In the front cover of an air gripper, an M4 × 0.5 screw is turned by hand to limit the jaws' opening, and this part is its nut. The aluminium cover offers a 9.5 mm bore, 4 mm long, that narrows to 8.1 mm for the last 1 mm up to the outside face; with the bore's inner end as datum, the screw's 9.9 mm head comes to rest there when wound right out, and the piston rod strikes the screw outward with up to 246 N at every opening, two million times a year. The nut must not turn with the screw or leave the cover, and the screw must keep its setting under those blows without a tool on the outside; the place is dry, and 500 are needed a year.

All the blows point outward, so the ring goes in from the inner end and rests on the cover's shoulder. That bears on about 14 mm², or 17.5 MPa in the aluminium.

The 4 mm long seat is 9.54 mm across, and this press fit alone stops the ring from turning. In front of it an 8 mm nose, 1 mm long, brings the ring flush with the outside. The thread runs the full 5 mm, so some of it still holds when the screw is wound far in.

To brake the thread I drill a 1.5 mm cross hole 1.6 mm from the inner face, for a nylon pellet. The cover's bore closes the hole's outer end, so the pellet stays pressed into the thread.

I turn the ring from 303 stainless, which cuts well and needs only passivating. No plating then alters the fine thread.

CAD program (CadQuery, mm):

```python
"""Centre ring. The stop screw's nut, pressed in from inside, so that the rod's blows seat it. Origin: the inner face."""

import cadquery as cq

EDGE = 0.2  # broken edge
LEAD = 0.3  # lead-in of seats and holes
RING_D = 8
RING_L, RING_SEAT_D, RING_SEAT_L, RING_PRESS = 5, 9.5, 4, 0.04
PELLET_D = 1.5
PELLET_Z = 1.6
STOP_D = 4

r, seat, thread = RING_D / 2, (RING_SEAT_D + RING_PRESS) / 2, STOP_D / 2
ring = (
    cq.Workplane("XZ")
    .polyline([(thread + EDGE, 0), (seat, 0), (seat, RING_SEAT_L - LEAD), (seat - EDGE, RING_SEAT_L),
               (r, RING_SEAT_L), (r, RING_L), (thread + EDGE, RING_L), (thread, RING_L - EDGE), (thread, EDGE)])
    .close()
    .revolve(360, (0, 0, 0), (0, 1, 0))
)
# Cross hole for the lock pellet
pellet_hole = cq.Workplane("YZ", origin=(0, 0, PELLET_Z)).circle(PELLET_D / 2).extrude(RING_D)
ring = ring.cut(pellet_hole)

result = ring
```
